In a robot's shoulder a steel mount joins a servo motor to a grease-filled reducer, and this ring holds the shaft seal that keeps the grease out of the motor. All levels are from the motor's flange face: the mount's 112 mm bore, tolerance H6, starts at a small step at 7 mm and is free up to 34 mm, and the motor's pilot ends at 5 mm.

The bought seal is 55 mm outside and 7 mm wide, runs on a 38 mm hub at up to 3,360 rpm, and belongs between 11 and 18 mm. The ring goes in from the reducer's side after the mount has been bored; the drive runs warm, grease must not creep round the outside, and 200 rings are needed a year.

The ring has to fill the gap between a 55 mm seal and a 112 mm bore, tightly and without screws. I turn it from 6061-T6 and press it in.

Its outside is 112.06 mm, which gives 0.06 mm of interference to hold it and shut off the grease. Aluminium grows about 0.0012 mm more per degree than steel at this diameter, so the fit tightens as the drive warms.

It rests on the step at 7 mm and is 15 mm long, which ends at 22 mm, well short of the free 34. It also stays 2 mm off the motor's pilot.

The seal's seat is open toward the motor and ends in a floor at 18 mm, so the seal is pushed home to the right level. A long lead-in, 1.15 mm wide and 2 mm deep, lets its rubber enter unharmed. The 4 mm lip beyond has a 44 mm opening, 3 mm clear of the hub all round.

The part in FreeCAD (millimetres):

```python
"""Seal carrier. Its axis is y; the motor's flange face lies at y = 18, and the reducer toward +y."""

import FreeCAD as App
import Part
from FreeCAD import Vector

LEAD = 0.5  # lead-in chamfer
RING_LEAD = (1.15, 2)  # width and depth of the lead-in that the seal's rubber enters by, at 30 degrees
SHOULDER_SEAT = 52
SHOULDER_MOUNT_T = 16
SHOULDER_MOUNT_L = 50
SHOULDER_FLANGE = SHOULDER_SEAT + SHOULDER_MOUNT_T
SHOULDER_MOTOR_AT = SHOULDER_FLANGE - SHOULDER_MOUNT_L
SHOULDER_SEAL = (38, 55, 7)
SEAL_AT = 11
CARRIER_SEAT, CARRIER_TIGHT, CARRIER_AT, CARRIER_L = 112, 0.06, 7, 15  # the shoulder's seal sits in a pressed-in carrier, so that the mount's bore only narrows


def turned(corners):
    """Revolves (radius, level) corners about the y axis."""
    points = [Vector(radius, level, 0) for radius, level in corners]
    face = Part.Face(Part.makePolygon(points + points[:1]))
    return face.revolve(Vector(0, 0, 0), Vector(0, 1, 0), 360)


def seal_carrier_section():
    (shaft, d, width), low = SHOULDER_SEAL, SHOULDER_MOTOR_AT + CARRIER_AT
    rim, floor, top = (CARRIER_SEAT + CARRIER_TIGHT) / 2, SHOULDER_MOTOR_AT + SEAL_AT + width, low + CARRIER_L
    bore = shaft / 2 + 3
    return [
        (d / 2 + RING_LEAD[0], low),
        (rim - LEAD, low),
        (rim, low + LEAD),
        (rim, top - LEAD),
        (rim - LEAD, top),
        (bore + LEAD, top),
        (bore, top - LEAD),
        (bore, floor),
        (d / 2, floor),
        (d / 2, low + RING_LEAD[1]),
    ]


result = turned(seal_carrier_section())
Part.show(result)
```
